- Holds a drop-down oven door shut by snapping past a spring leaf in the casing. One in each hinge: 24,000 a year.
- Datum, door shut: the hinge pivot; distances run back into the oven and up.
- Rooted in the door on two knurled spacers, 8.3 mm across, at (-2, 44) and (-2, 62), between two 1.5 mm cheeks.
- The leaf's nose is at about (177, 29). The arm's end pushes it aside on the way in and out.
- In the arm's plane stands a fixed plate. Its top runs from (22, 27.5) to (68, 40.5), then level to 79. A stud behind it, with a 13 mm head, is at (90, 26).
- The arm swings up through 90° and leaves by a frame slot, 9 mm wide, 36 mm behind the pivot and reaching 188 mm up.
- The leaf resists with up to 57 N, at every opening.
- Warm, greased.

Sliding against a spring leaf thousands of times asks for a hard edge. The arm is therefore 3 mm C45 steel, pierced and blanked soft, then hardened, tempered and phosphated, which also holds the grease.

It leaves the door high, passes over the fixed plate and the stud, and only then drops to the leaf. This gives it its bent shape; it clears the stud's head by about 1.7 mm. The end is a rounded tooth that wedges the leaf aside in both directions. It reaches about 186 mm from the pivot, so it passes the frame slot with some 5 mm to spare.

Strength is not the limit. The slimmest part over the plate is 15 mm high, and 57 N on a 107 mm lever gives about 55 MPa. The two 8.2 mm holes bite the spacers' knurls and take up the play.

The model, in CadQuery:

```python
"""Hinge arm, door shut: y runs back into the oven, z up. The hinge pivot is at y = -10, z = 10."""

import cadquery as cq

T_ARM = 3
ARM_SCREWS = [(-12, 54), (-12, 72)]
SPACER_HOLE = 8.2


def outline(points, r, t):
    """A closed outline with all corners rounded: by r, or by a corner's third number."""
    shape = cq.Workplane("YZ").polyline([p[:2] for p in points]).close().extrude(t / 2, both=True)
    for p in points:
        corner = cq.selectors.NearestToPointSelector((0, p[0], p[1]))
        shape = shape.edges("|X").edges(corner).fillet((*p, r)[2])
    return shape


def hinge_plate(points, r, t, eyes):
    plate = outline(points, r, t)
    for spot, d in eyes:
        plate = plate.cut(cq.Workplane("YZ").moveTo(*spot).circle(d / 2).extrude(t, both=True))
    return plate


points = [(-20, 46), (14, 47), (60, 57), (93, 38), (91, 27), (105, 18), (108, 22), (104, 28), (119, 22), (157, 13, 10), (168, 19, 10),
          (176, 36, 5), (168, 41.5, 5), (158, 29, 6), (123, 38), (67, 72), (2, 71), (-2, 80), (-20, 80)]

result = hinge_plate(points, 1.5, T_ARM, [(spot, SPACER_HOLE) for spot in ARM_SCREWS])
```
